A knee drive must not end its travel with a bang. Its metal stop lies 2 degrees past the end of travel, and this part softens the blow just before it.

It sits in a pocket in the stop's flank, 40.8 mm from the knee axis. The pocket is 6 wide and 3 deep, has 1.4 mm radii in its bottom corners, and runs right through the 6 mm thick stop. A flat aluminium dog closes on the flank square to it.

At 60 N m the dog pushes with 60 / 0.0408 = 1,470 N. The metal beside the pocket can carry that; this part need not. It must not touch the dog within the normal travel, and it must survive being pressed until metal meets metal.

There is one at each end of the travel, so 240 a year. Some grease may reach it.

Two degrees at 40.8 mm are 1.4 mm, so whatever stands out of the pocket must be less than that. I let the pad stand out by 1 mm. The dog then touches it about half a degree past the end of travel.

The pad is 4 mm long in the direction of the blow: 3 in the pocket and 1 outside. When the dog reaches metal, the pad is squeezed by a quarter and can't be crushed further. A hard rubber of about 90 Shore A suits this short stroke. It must be polyurethane, since grease would swell natural rubber or EPDM.

It is a plain outline cut from 6 mm sheet, as thick as the stop, so it needs no mould. The width is 5.9, which leaves 0.05 a side for glue. The two inner corners have the pocket's 1.4 mm radius, so the pad seats on the floor and not on its corners.

The part in FreeCAD (millimetres):

```python
"""Stop pad."""

import FreeCAD as App
import Part
from FreeCAD import Vector

STOP_T = 6
STOP_PAD = (6, 4)
STOP_PAD_CORNER = 1.4

half = STOP_PAD[0] / 2 - 0.05
pad = Part.makeBox(2 * half, STOP_PAD[1], STOP_T, Vector(-half, 0, 0))

# the two upright edges at y = 0
corners = [
    e for e in pad.Edges
    if abs(e.CenterOfMass.y) < 1e-6 and abs(e.CenterOfMass.z - STOP_T / 2) < 1e-6
]
pad = pad.makeFillet(STOP_PAD_CORNER, corners)

result = pad
Part.show(result)
```
